The body of a 115 g toy quadcopter splits in a level plane, z = 0. This is its visible top half; 100,000 a year. Origin at the craft's middle, x forward.
- Rim: matches the lower shell, 110 mm nose to tail, with 29 mm pods round rotor axes at x, y = ±77.8 and arms 40° off x. Locating tabs rise 1.4 mm inside it.
- Ten 1.4 x 6 mm screws from below: at (43, 0) and (-52, 0), and 50 and 22 mm inboard of each rotor axis. They clamp at z = -1, but at z = -6 for the 22 mm ones, on a drive plate.
- Each drive plate pushes up with 0.56 N, also 7.6 mm either side of its axis.
- A 5.6 mm shaft housing leaves each pod, up to z = 13.8.
- A guard's 5 mm boss lands at z = 4.6, 12 mm outboard of each axis, with a 1.4 mm screw.
- Motors, 10.8 mm inboard, need air through openings under 3 mm.
- Wiring reaches z = 15 over the middle 40 x 36 mm.
- Parts pushed in from above need a stop close over them: the motors, tops at z = 7.7; lamp lenses 36 mm inboard, flanges up to z = -7.9; a switch at (-8, -22.5), top at z = -9.

It is a large, light cover that gets dropped, so I mould it in PP with 0.8 mm walls. Its sides lean for one straight pull, and the canopy rises to 26 mm. That is well over the wiring in the middle, but at the front corners of its 40 x 36 mm only about 0.3 mm is left, so the leads should be kept low there.

The screw bosses are 2.8 mm across and hang down to the clamping heights. Their pilot holes run on up to the skin, so they put no solid lump behind the visible face. Blades 0.7 mm thick at the foot reach down to each drive plate beside its axis and take the lift there; others stop 0.2 mm over the switch and the lenses, and 0.4 mm over the motors.

Each pod ends in a neck with a 5.8 mm bore, which leaves 0.1 mm round the shaft housing. Two slots of about 9.2 x 1.8 mm lie above each motor: long enough to let air through, too narrow for a finger. The guard's boss sits in a 5.2 mm recess with about 4.3 mm of plastic under it for the screw's thread. The feed point is inside the canopy, where its cut end doesn't show. Sink marks still can: at the 0.8 mm skin the drafted boss walls and long blades are 1 to 1.2 mm thick, and the solid feed stub is 2.1 mm. The mould needs a fine matt texture on the outside to hide them, and the first shells a look under a low light.

The model, in CadQuery:

```python
"""Upper shell."""

import math
import cadquery as cq

ROTOR_DIAGONAL = 220
ARM_ANGLE = 40  # between an arm and the long axis
CORNERS = [(1, 1), (1, -1), (-1, -1), (-1, 1)]  # ahead, left
WALL = 0.8
RIB = 0.7
DRAFT = 1
RIB_DRAFT = 0.6
SHUT_OFF = 3  # draft where steel shuts on steel
PAST = 0.3  # a room runs so far past the seam
FUSELAGE = [
    (-48, -20, 20, -9, 13, (2.3, 2.6)),
    (-32, -25.5, 25.5, -15, 21, (2.1, 3)),
    (-16, -29, 29, -16, 25, (2, 3)),
    (0, -30, 30, -16, 26, (1.9, 3)),
    (14, -29, 29, -16, 24, (1.9, 3)),
    (26, -26, 26, -15, 20.5, (1.9, 3)),
    (37, -20, 20, -13, 15.5, (2, 2.6)),
    (48, -9, 9, -8, 8.5, (2, 2.2)),
]
FUSELAGE_ENDS = (9, 4)  # depth of the rounding at tail and nose
CANOPY_BLEND = 8
WING = [
    (0, 2, 38, -14, 11, (2.3, 2.6)),
    (10, 2, 40, -14, 11, (2.3, 2.6)),
    (20, 3, 44.5, -14, 10.5, (2.3, 2.6)),
    (30, 9, 50.5, -14, 9.5, (2.3, 2.6)),
    (39, 22, 57, -13.5, 8.5, (2.3, 2.6)),
    (49, 39, 64.5, -12.5, 7, (2.4, 2.6)),
    (59, 50.5, 72.5, -11.5, 5.5, (2.4, 2.6)),
    (68, 59.5, 80, -11, 5, (2.4, 2.6)),
    (77, 68, 87, -11, 5, (2.4, 2.6)),
]
TAIL = [(-62, -5.5, 5.5, -4, 6.5, (2.3, 2.4)), (-46, -8.5, 8.5, -6, 11.5, (2.3, 2.4)), (-30, -11, 11, -7, 16, (2.3, 2.4))]
TAIL_END = 6
FIN = [(-50, 15, 21.5, -3, 7, (2.3, 2.4)), (-38, 12, 23, -5, 11, (2.3, 2.4)), (-24, 9, 22, -6, 13, (2.3, 2.4))]
FIN_END = 4
MOTOR_HUMP = [
    (-29, -4, 4, -7, 3, (2.4, 2.6)),
    (-21, -6.5, 6.5, -10.5, 7.3, (2.6, 2.8)),
    (-15, -7.3, 7.3, -12.4, 10.2, (2.9, 3)),
    (-9, -7.4, 7.4, -12.5, 10.4, (2.9, 3)),
    (-6.5, -7, 7, -12.5, 10.2, (2.7, 3)),
    (-2, -6, 6, -12, 9.5, (2.4, 3)),
]
POD_R = 14.5
POD_DOME = [(POD_R, 0), (13.8, 3.8), (11.6, 7.2), (8.2, 9.9), (4.6, 11.6)]
NECK_TOP = 13.6
NECK_BORE = 5.8
VENT = (9, 1.6)
VENT_AT = (-14, 2.3)
PILOT_D = 1.1
PILOT_MOUTH_D, PILOT_DRAFT = 1.15, 0.55  # in the upper shell, where the pilots run on to the skin
BOSS_D = 2.8
BOSS_Z = -1  # where the bosses of the two shells meet
BODY_SCREWS = [(43, 0), (-52, 0)]
ARM_SCREW_X = -50
CARRIER_SCREW_X = -22
GUARD_SCREW_X = 12
SPRUE_X, SPRUE_D = 28, 1.5  # the upper shell is fed from inside, which keeps the gate off the canopy
BACKING_LENGTH, BACKING_GAP = 2.4, 0.2
COLLAR_PLAY = 0.1
GUARD_SEAT_Z = 4.6
GUARD_BOSS_D = 5
MODULE = 0.3
PINION_TEETH = 9
GEAR_TEETH = 63
MOTOR_X = -MODULE * (PINION_TEETH + GEAR_TEETH) / 2
MOTOR_LENGTH = 16.7
MOTOR_Z = -9
PLATE_TOP = -6  # of the carrier's plate
CARRIER_POST_Y = 7.6
LENS_X = -36
LENS = (12, 6.6)
LENS_Z = (-12.9, -8.8)  # face, underside of the flange
LENS_FLANGE = 0.9
SWITCH = (8.6, 3.7, 3.6)  # SS12D00 slide switch
SWITCH_AT = (-8, -22.5, -12.6)


def slope(degrees):
    return math.tan(math.radians(degrees))


def section(x, y0, y1, z1, power, mid, lean_rate):
    """Half an outline across X, above its widest line at mid; it leans in by lean_rate, the draft."""
    y, half, high = (y0 + y1) / 2, (y1 - y0) / 2, z1 - mid
    lean = min(lean_rate * high, 0.6 * half)
    fine = []
    for k in range(401):
        t = k * math.pi / 400
        rise = math.sin(t) ** (2 / power) if 0 < k < 400 else 0
        out = math.copysign(abs(math.cos(t)) ** (2 / power), math.cos(t))
        fine.append(cq.Vector(x, y + (half - lean * rise) * out, mid + high * rise))
    run = [0]
    for a, b in zip(fine, fine[1:]):
        run.append(run[-1] + (b - a).Length)
    points = [fine[0]]
    for k in range(1, 12):
        s = run[-1] * k / 12
        i = sum(r <= s for r in run) - 1
        points.append(fine[i] + (fine[i + 1] - fine[i]) * ((s - run[i]) / (run[i + 1] - run[i])))
    points.append(fine[-1])
    ways = [cq.Vector(0, -lean, way * high).normalized() * (run[-1] / 12) for way in (1, -1)]
    arch = cq.Edge.makeSpline(points, tangents=ways, parameters=list(range(13)), scale=False)
    return cq.Wire.assembleEdges([arch, cq.Edge.makeLine(cq.Vector(x, y0, mid), cq.Vector(x, y1, mid))])


def even(rows, count):
    """Rows of numbers at even steps, on curves that pass through the given ones and never overshoot them."""
    steps = [math.hypot(b[0] - a[0], max(abs(v - u) for u, v in zip(a[1:5], b[1:5]))) for a, b in zip(rows, rows[1:])]
    rates = [[(v - u) / h for u, v in zip(a, b)] for a, b, h in zip(rows, rows[1:], steps)]
    slopes = [rates[0], *([2 * p * q / (p + q) if p * q > 0 else 0 for p, q in zip(a, b)] for a, b in zip(rates, rates[1:])), rates[-1]]
    out = []
    for i in range(count):
        s, k = i * sum(steps) / (count - 1), 0
        while k < len(steps) - 1 and s > steps[k]:
            s, k = s - steps[k], k + 1
        t, h = s / steps[k], steps[k]
        out.append([(1 + 2 * t) * (1 - t) ** 2 * a + t * (1 - t) ** 2 * h * p + t * t * (3 - 2 * t) * b + t * t * (t - 1) * h * q for a, b, p, q in zip(rows[k], rows[k + 1], slopes[k], slopes[k + 1])])
    return out


def row_at(rows, x):
    k = min(max(sum(r[0] <= x for r in rows) - 1, 0), len(rows) - 2)
    t = (x - rows[k][0]) / (rows[k + 1][0] - rows[k][0])
    return [a + (b - a) * t for a, b in zip(rows[k], rows[k + 1])]


def dome(rows, tip, depth):
    """Rows that round the body off over depth from its tip."""
    out = []
    for f in (0.2, 0.3, 0.4, 0.5, 0.6, 0.7, 0.8, 0.87, 0.93, 0.97, 0.99, 1):
        x, y0, y1, z0, z1, *rest = row_at(rows, tip + depth * (1 - math.sqrt(1 - f * f)))
        y = (y0 + y1) / 2
        out.append((x, y + (y0 - y) * f, y + (y1 - y) * f, z0 * f, z1 * f, *rest))
    return out


def laid(rows, wall=0):
    """Close rows of x, y0, y1, z0, z1, fullness above and below; with wall, those of the room behind it."""
    fine = even([(*r[:5], *r[5]) for r in rows], 81)
    near = zip([fine[0], *fine], [*fine[1:], fine[-1]])
    return [(r[0], *(r[i] + (wall if i % 2 else -wall) * math.hypot(1, (b[i] - a[i]) / (b[0] - a[0])) for i in range(1, 5)), *r[5:]) for r, (a, b) in zip(fine, near)]


def body(rows, wall=0, start=0, end=0, count=20):
    """A smooth half body along X through rows; start and end close it with a dome so deep.
    With wall: the room inside it, which runs a little past the widest line and past an open end."""
    fine, past = laid(rows, wall), PAST * bool(wall)
    first = dome(fine, rows[0][0] + wall, start - wall) if start else [row_at(fine, rows[0][0] - past)]
    last = dome(fine, rows[-1][0] - wall, wall - end)[::-1] if end else [row_at(fine, rows[-1][0] + past)]
    rows = even([*first, *(r for r in fine if first[-1][0] + 0.5 < r[0] < last[0][0] - 0.5), *last], count)
    near = zip([rows[0], *rows], [*rows[1:], rows[-1]])
    steep = [min(math.hypot(1, max(abs(b[1] - a[1]), abs(b[2] - a[2])) / (b[0] - a[0])), 4) for a, b in near]
    return cq.Solid.makeLoft([section(*r[:3], r[4], r[5], -past, slope(1.5 * DRAFT) * s) for r, s in zip(rows, steep)])


def arm_place(ahead, left):
    """The rotor axis and direction of an arm; ahead and left are 1 or -1."""
    reach = ROTOR_DIAGONAL / 2 * math.cos(math.radians(45))
    return cq.Location((ahead * reach, left * reach, 0), (0, 0, 1), left * (ARM_ANGLE if ahead > 0 else 180 - ARM_ANGLE))


ARMS = [arm_place(*corner) for corner in CORNERS]


def outline_inset(points, wall):
    """A (radius, z) outline that starts at the seam, moved inward by wall."""
    moved = []
    for k, (r, z) in enumerate(points):
        a, b = cq.Vector(*points[max(k - 1, 0)]), cq.Vector(*points[min(k + 1, len(points) - 1)])
        along = (b - a).normalized()
        moved.append((r - wall * along.y, z + wall * along.x))
    return [(points[0][0] - wall, 0), *moved[1:]]


def pod(wall=0):
    """The dome of a pod; with wall, the room in it."""
    points = outline_inset(POD_DOME, wall)
    (rim_r, _), (last_r, last_z) = points[0], points[-1]
    if wall:
        rest = [(0, last_z), (0, -PAST), (rim_r + PAST * slope(2 * DRAFT), -PAST)]
    else:
        rest = [(last_r - 0.15, NECK_TOP), (0, NECK_TOP), (0, 0)]
    return (
        cq.Workplane("XZ")
        .moveTo(*points[0])
        .spline(points[1:], tangents=[(-slope(2 * DRAFT), 1), (-1, 0.45)], includeCurrent=True)
        .polyline(rest, includeCurrent=True)
        .close()
        .revolve(360, (0, 0, 0), (0, 1, 0))
    )


def across(rows, left):
    """The rows of the left side (left 1), or their mirror image (-1)."""
    return [(x, *sorted((left * y0, left * y1)), *rest) for x, y0, y1, *rest in rows]


WING_ROWS = [(-x, *rest) for x, *rest in WING[:0:-1]] + WING


def peg(d, z0, z1, draft=0, x=0, y=0):
    """A round peg, boss or hole that is d across at z0, and widens by draft on its way up to z1."""
    foot, up, length = cq.Vector(x, y, z0), cq.Vector(0, 0, 1), z1 - z0
    if draft:
        return cq.Solid.makeCone(d / 2, d / 2 + length * slope(draft), length, foot, up)
    return cq.Solid.makeCylinder(d / 2, length, foot, up)


def block(xs, ys, z0, z1, draft, corner=0):
    """A block or pocket that spans xs and ys at z0, and widens by draft on its way up to z1."""
    more = (z1 - z0) * slope(draft)
    outline = cq.Sketch().rect(xs[1] - xs[0] + 2 * more, ys[1] - ys[0] + 2 * more)
    if corner:
        outline = outline.vertices().fillet(corner + more)
    top = cq.Plane((sum(xs) / 2, sum(ys) / 2, z1), (1, 0, 0), (0, 0, -1))
    return cq.Workplane(top).placeSketch(outline).extrude(z1 - z0, taper=draft).val()


def span(size, middle=0):
    return (middle - size / 2, middle + size / 2)


def on_arms(shapes):
    return cq.Workplane().newObject([shape.moved(arm) for arm in ARMS for shape in shapes])


def skin(wall=0):
    """The outside of the upper shell; with wall, the room in it."""
    wings = [body(across(WING_ROWS, left), wall, count=33) for left in (1, -1)]
    fins = [body(across(FIN, left), wall, FIN_END) for left in (1, -1)]
    return (
        cq.Workplane(obj=body(FUSELAGE, wall, *FUSELAGE_ENDS, count=32))
        .union(cq.Workplane().newObject(wings))
        # valleys between canopy and wings
        .edges()
        .filter(lambda e: e.positionAt(0.5).z > WING[0][4] / 2 and abs(e.positionAt(0.5).x) < FUSELAGE[-1][0] / 2)
        .fillet(CANOPY_BLEND + wall)
        .union(cq.Workplane(obj=body(TAIL, wall, TAIL_END)))
        .union(cq.Workplane().newObject(fins))
        .union(on_arms([pod(wall).union(cq.Workplane(obj=body(MOTOR_HUMP, wall))).val()]))
    )


SHELL_SCREWS = [(x, y, BOSS_Z) for x, y in BODY_SCREWS]
SHELL_SCREWS += [(*(arm * cq.Location((x, 0, 0))).toTuple()[0][:2], z) for x, z in ((ARM_SCREW_X, BOSS_Z), (CARRIER_SCREW_X, PLATE_TOP)) for arm in ARMS]
CROWN_Z = max(row[4] for row in FUSELAGE)
POST_FOOT = SWITCH_AT[2] + SWITCH[2] + BACKING_GAP  # the lowest point of the upper shell


def backing(x, y, z, turn=0, length=BACKING_LENGTH):
    """A blade that hangs from the upper shell down to z; it lies along X unless turned."""
    return block(span(length), span(RIB), z, CROWN_Z, RIB_DRAFT).moved(cq.Location((x, y, 0), (0, 0, 1), turn))


def upper_posts():
    """The screw bosses, cored up to the skin, the stub of the sprue, and the blades over switch, carriers, lenses and motors."""
    bosses = [peg(BOSS_D, z, CROWN_Z, RIB_DRAFT, x, y).cut(peg(PILOT_MOUTH_D, z, CROWN_Z, -PILOT_DRAFT, x, y)) for x, y, z in SHELL_SCREWS]
    # one cone from the nozzle to the canopy, widest at the canopy, so that it is drawn out with the shell
    sprue_stub = peg(SPRUE_D, POST_FOOT, CROWN_Z, RIB_DRAFT, SPRUE_X)
    switch = backing(SWITCH_AT[0] - (SWITCH[0] - RIB) / 2, SWITCH_AT[1], POST_FOOT, 90, SWITCH[1])
    carrier = [backing(0, way * CARRIER_POST_Y, PLATE_TOP) for way in (1, -1)]
    lens = backing(LENS_X + (LENS[0] + WALL) / 2, 0, LENS_Z[1] + LENS_FLANGE + BACKING_GAP, 90)
    motor = backing(MOTOR_X, 0, MOTOR_Z + MOTOR_LENGTH + 2 * BACKING_GAP)
    return cq.Workplane().newObject([*bosses, sprue_stub, switch, *on_arms([*carrier, lens, motor]).vals()])


def upper_overhang(posts):
    """What the upper shell has below the seam."""
    depth = -2 * POST_FOOT
    below = cq.Workplane(origin=(0, 0, -depth / 2)).box(ROTOR_DIAGONAL, ROTOR_DIAGONAL, depth).val()
    return cq.Workplane().newObject([post.intersect(below) for post in posts.vals() if post.BoundingBox().zmin < 0])


def upper_room(posts):
    seat = peg(GUARD_BOSS_D + 2 * (COLLAR_PLAY + WALL), GUARD_SEAT_Z - WALL, NECK_TOP, SHUT_OFF, GUARD_SCREW_X)
    boss = block((GUARD_SCREW_X - BOSS_D / 2, POD_R + BOSS_D / 2), span(BOSS_D), PAST, GUARD_SEAT_Z, DRAFT, 0.4 * BOSS_D)
    return skin(WALL).cut(posts).cut(on_arms([seat.fuse(boss).clean()]))


def upper_outside():
    neck = peg(NECK_BORE, NECK_TOP - 5, NECK_TOP + 1)
    vents = [block(span(VENT[0], VENT_AT[0]), span(VENT[1], way * VENT_AT[1]), 5.5, NECK_TOP, DRAFT, 0.45 * VENT[1]) for way in (1, -1)]
    seat = peg(GUARD_BOSS_D + 2 * COLLAR_PLAY, GUARD_SEAT_Z, NECK_TOP, SHUT_OFF, GUARD_SCREW_X)
    pilot = peg(PILOT_D, PAST / 2, NECK_TOP, 0, GUARD_SCREW_X)
    return skin().cut(on_arms([neck, *vents, seat.fuse(pilot).clean()]))


posts = upper_posts()
result = upper_outside().cut(upper_room(posts)).union(upper_overhang(posts))
```
